A washing drone's folding arm needs a light inner length between the body and the fold. Measured from the aircraft's centre, two clamps, 8 mm wide and bored 40.1 mm, hold it at 95 and 142 mm, each with an upright 4 mm screw through the arm's axis; a bonded insert, made to suit, backs it inside each clamp. The fold's socket, also bored 40.1 mm, is bonded over it from 401 to 447 mm, with four 4 mm rivets at 413 mm, two level and two upright. The rotor, 825 mm out, lifts 135 N at most and 65 N in loaded hover. A 10 mm bundle of leads runs inside and needs free room within 80 mm of the centre. It works in sun and spray, the shop doesn't cut carbon fibre, and 240 are needed a year.

Bending settles this piece: 135 N × 683 mm gives 92 N m at the outer clamp. I saw it from phenolic laminate tube, 40 mm outside and 37 inside, at half the weight of aluminium of that section; it also insulates the leads.

With the screw holes taken out, the section modulus is 1,455 mm³ and the stress 63 MPa, against roughly 100 for the laminate. The insert helps there. Stiffness is the weak side: taking 7 GPa, loaded hover lifts the rotor by about 29 mm, which has to be proved in flight.

The tube runs from 86 to 447 mm, 361 mm in all. It starts 5 mm inward of the first clamp and fills the socket's seat. The two screw holes pass both walls, and four rivet holes stand at 90 degrees; all are 4.1 mm. Drilling them in one jig sets the fold square to the body.

CAD program (build123d, mm):

```python
"""Side arm tube."""

from build123d import *

CLEAR = {3: 3.4, 4: 4.5, 5: 5.5, 6: 6.6}    # clearance holes
LEAD_IN = 0.5
ROOT_INNER_R = 95
ROOT_SIDE_R = 142
KEY_HOLE = 4.1
TUBE_D, TUBE_WALL, TUBE_START = 40, 1.5, 86
HINGE_R = 482                               # where the fold's two halves meet; INNER_SEAT and INNER_RIVETS count from here
SOCKET_D = 44
INNER_SEAT = -35
INNER_RIVETS = -69
RIVETS = 4
RIVET_HOLE = 4.1
RIVET_SINK = 7
UP = (Align.CENTER, Align.CENTER, Align.MIN)
X, Y, Z = Vector(1, 0, 0), Vector(0, 1, 0), Vector(0, 0, 1)


def at(point, way=Z):
    """A place whose z points along way."""
    return Plane(origin=point, z_dir=way).location


def rod(start, way, d, length, mode=Mode.ADD):
    with Locations(at(start, way)):
        Cylinder(d / 2, length, align=UP, mode=mode)


def hole(mouth, way, d, depth):
    rod(mouth, way, d, depth, Mode.SUBTRACT)


def cross_hole(middle, way, d, length):
    hole(Vector(middle) - Vector(way) * (length / 2), way, d, length)


def lead_in(mouth, way, d, size=LEAD_IN):
    with Locations(at(mouth, way)):
        Cone(d / 2 + size, d / 2, size, align=UP, mode=Mode.SUBTRACT)


def tube(d, wall, start, end, holes=()):
    """A sawn tube along x, with cross holes along y."""
    with BuildPart() as piece:
        with BuildSketch(Plane.YZ.offset(start)):
            Circle(d / 2)
            Circle(d / 2 - wall, mode=Mode.SUBTRACT)
        extrude(amount=end - start)
        for x in holes:
            cross_hole((x, 0, 0), Y, CLEAR[4], d)
    return piece.part


RIVET_WAYS = [Y.rotate(Axis.X, 360 / RIVETS * i) for i in range(RIVETS)]


def rivet_holes(x, sunk=False):
    """Drilled in one jig with the tube's other holes. The rivets swell to fill them, which sets the motor upright while the glue cures."""
    for way in RIVET_WAYS:
        hole((x, 0, 0), way, RIVET_HOLE, SOCKET_D)
        if sunk:
            lead_in(X * x + way * (SOCKET_D / 2), -way, RIVET_HOLE, (RIVET_SINK - RIVET_HOLE) / 2)


clamp_r = ROOT_SIDE_R

with BuildPart() as piece:
    add(tube(TUBE_D, TUBE_WALL, TUBE_START, HINGE_R + INNER_SEAT))
    rivet_holes(HINGE_R + INNER_RIVETS)
    for x in (ROOT_INNER_R, clamp_r):
        cross_hole((x, 0, 0), Z, KEY_HOLE, TUBE_D)

result = piece.part
```
